Wanted: the housing of a small wire terminal on a stainless shelf, 3,000 a year. It holds one bare 14 AWG copper wire, 1.63 mm across, which drains under 1 mA from a bushing's earthed parts.

Take the centre of its footprint on the shelf as datum. An M5 screw with 14 mm under its head comes straight down there and presses the wire on to the shelf. Its nut, 8 mm across flats and 4.7 mm high, is fixed on top of the housing. The screw must be able to close fully on the shelf, and the wire must not slip out beside it.

An M8 nut, 15 mm over its corners, sits 20 mm to one side. The screw is tightened by hand with a screwdriver. The place is damp.

The screw sets the height. Its 14 mm must pass the 4.7 mm nut and still touch the shelf, so the housing may be 9.3 mm high at most. I make it 9 mm, and the tip lands 0.3 mm before the head meets the nut.

An inverted channel is enough, because the shelf is its floor. In 1.52 mm sheet and 8.7 mm wide outside, its tunnel is 5.66 mm wide. Even with the 5 mm screw pushed to one side, only 0.66 mm stays open, and a 1.63 mm wire cannot get past.

It is 18 mm long, which leaves 3.5 mm to the neighbouring nut. The strip is laser cut from 304 and folded over a mandrel, and its legs can be tacked to the stainless shelf. The 5.5 mm screw hole reaches into the bends, so it is drilled after folding to stay round.

CAD program (build123d, mm):

```python
"""Ground lug."""

from build123d import *

LUG_L = 18
LUG_W = 8.7
LUG_H = 9
LUG_T = 1.52
LUG_HOLE = 5.5

with BuildPart() as lug:
    with BuildSketch(Plane.YZ):
        RectangleRounded(LUG_W, 2 * LUG_H, 2 * LUG_T)
        offset(amount=-LUG_T, mode=Mode.SUBTRACT)
        split(bisect_by=Plane.ZX)
    extrude(amount=LUG_L / 2, both=True)
    Hole(LUG_HOLE / 2)

result = lug.part
```
